Four water flow meters sit behind small sight windows in the grinder's side covers and doors. Each needs a carrier on the cover frame, and one piece should serve all four places, left and right.

Datum is the middle of the meter. Its back is 30 mm wide and 70 mm high, with two M4 threads 8 mm deep, 20 mm above and below the middle. It lies in the plane of the inner face of a 40 mm square steel post. The post's near edge is 65 mm to the rear at two places and 80 mm at the other two. The meter fills the outer side of that plane, so only the inner side is free. At the lower places a cable tray begins 36 mm above the middle, and a rubber bush 30 mm across stands on the post's inner face, 49 mm below the middle and 85 mm to the rear.

A meter weighs 140 g, and two 8 mm hoses are pushed into it by hand from below, 10 and 30 mm out from its back. The air may be damp. We need 480 a year.

One carrier has to reach posts at two distances, so I size it for the farther one. It is a flat plate of S235, laser cut to 115 x 60 x 3 mm, welded to the post and painted with the frame.

From the meter's middle it runs 15 mm forward, flush with the meter's edge, and 100 mm to the rear. That laps the far post by 20 mm and the near one by 35 mm, still inside its 40 mm width.

The meter's weight acts along the plate's 60 mm height. 0.14 x 9.81 x 80 is only 110 N mm. A hose pushed in by hand loads the plate far more. I allow 100 N, which bends it with 100 x 80 = 8000 N mm. Over 3 x 60 x 60 / 6 = 1800 mm3 that is 4.4 MPa. The outer hose also twists it with 100 x 31.5 = 3150 N mm, which gives 3 x 3150 / (60 x 3 x 3) = 17.5 MPa. S235 yields at 235 MPa, so 3 mm is ample. The upper edge stays 6 mm under the cable tray. The lower edge stays 4 mm above the rubber bush, and a 3 mm weld under it still leaves 1 mm.

Two 4.5 mm holes take M4 x 8 screws from the inside, which leaves 5 mm in the meter's threads. The plate is flat and its holes go right through, so it fits either side of the machine.

The model, in FreeCAD:

```python
"""Meter tab. Laps the inner face of a post; y runs to the rear and z up from the meter's middle.
x = 0 is halfway through the plate, so the meter's back lies 1.5 mm outward of it."""

import FreeCAD as App
import Part
from FreeCAD import Vector

CLEAR = {3: 3.4, 4: 4.5, 5: 5.5, 6: 6.6, 8: 9, 10: 11, 12: 13.5, 16: 17.5}  # clearance holes
METER_TAB = (115, 60, 3)  # carries a flow meter behind each sight window
METER_SCREWS = 40
LEFT = Vector(-1, 0, 0)


def span(size, middle=0):
    return (middle - size / 2, middle + size / 2)


long, high, t = METER_TAB
part = Part.makeBox(t, long, high, Vector(-t / 2, -15, -high / 2))
corners = [e for e in part.Edges if e.BoundBox.XLength > t / 2]
part = part.makeFillet(4, corners)
for z in span(METER_SCREWS):
    part = part.cut(Part.makeCylinder(CLEAR[4] / 2, t, Vector(t / 2, 0, z), LEFT))

result = part
Part.show(result)
```
